Two small status lamps, blue and red, sit under the front edge of a circuit board in a phone stand, and their light has to show evenly at an upright slot in the white ABS wall. The slot is 2.4 mm wide and 6.8 mm high with round ends, centred 17.2 mm above the table; there the wall is 2 mm thick, 37.1 mm in outer radius about the stand's vertical axis, and leans inward by 2.5°. The board is 1.6 mm thick, its underside is at 17.35 mm and its edge at 33.6 mm radius, the part goes in from inside, fingers will press on it from outside, and the year's need is 30,000.

It must pass light, fill the slot neatly and not fall in when pressed. I mould it in frosted polycarbonate, which scatters the two lamps' light so that they don't show as points.

The lens is 2.3 by 6.7 mm, so it has 0.05 mm a side in the slot. Its face follows the wall's cone and lies 0.1 mm below it, with edges rounded by 0.4 mm, so that no corner catches a finger.

Behind the wall a flange of 5.4 by 9.6 mm gives about 1.5 mm of glued land all round, which takes a finger's push. The flange is curved like the wall's inside, so the glue film is even. It is 1.1 mm thick, which puts its back at about 34.0 mm radius, some 0.4 mm from the board's edge at its underside and, since the flange leans in with the wall, 0.3 mm at its top. The light has hardly any gap to cross, and the two don't touch.

The part in FreeCAD (millimetres):

```python
"""Light guide."""

import math

import FreeCAD as App
import Part
from FreeCAD import Vector

BODY_R = 37.5
RING_TOP = 8
HIGH_DECK = 45.5
WALL_LEAN = 2.5  # degrees
LIGHT_W, LIGHT_H, LIGHT_Z, LENS_EDGE_R = 2.4, 6.8, 17.2, 0.4
WALL = 2
PLAY = 0.1  # off the lens's whole width and height; its face also lies this far below the wall's
GUIDE_FLANGE_W, GUIDE_FLANGE_H, GUIDE_FLANGE_T = 5.4, 9.6, 1.1


def tan(degrees):
    return math.tan(math.radians(degrees))


def wall_r(z):
    return BODY_R - (z - RING_TOP) * tan(WALL_LEAN)


def wall_cone(inset):
    """All that lies inset or more inside the outer wall."""
    return Part.makeCone(
        BODY_R - inset, wall_r(HIGH_DECK + 1) - inset, HIGH_DECK + 1 - RING_TOP, Vector(0, 0, RING_TOP)
    )


def light_outline(less=0):
    r = (LIGHT_W - less) / 2
    top = LIGHT_Z + (LIGHT_H - less) / 2
    bottom = LIGHT_Z - (LIGHT_H - less) / 2
    a, b = Vector(r, 0, bottom + r), Vector(r, 0, top - r)
    c, d = Vector(-r, 0, top - r), Vector(-r, 0, bottom + r)
    return Part.Face(Part.Wire([
        Part.LineSegment(a, b).toShape(),
        Part.Arc(b, Vector(0, 0, top), c).toShape(),
        Part.LineSegment(c, d).toShape(),
        Part.Arc(d, Vector(0, 0, bottom), a).toShape(),
    ]))


# glued to the inside of the wall
flange = Part.makeBox(
    GUIDE_FLANGE_W, BODY_R, GUIDE_FLANGE_H,
    Vector(-GUIDE_FLANGE_W / 2, -BODY_R, LIGHT_Z - GUIDE_FLANGE_H / 2),
)
flange = flange.makeFillet(1.5, [e for e in flange.Edges if e.BoundBox.YLength > 1])
flange = flange.common(wall_cone(WALL))

guide = light_outline(PLAY).extrude(Vector(0, -BODY_R, 0))
guide = guide.common(wall_cone(PLAY))
lens = [f for f in guide.Faces if isinstance(f.Surface, Part.Cone)][0]
guide = guide.makeFillet(LENS_EDGE_R, lens.Edges)
guide = guide.fuse(flange).removeSplitter()
guide = guide.cut(wall_cone(WALL + GUIDE_FLANGE_T))

result = guide
Part.show(result)
```
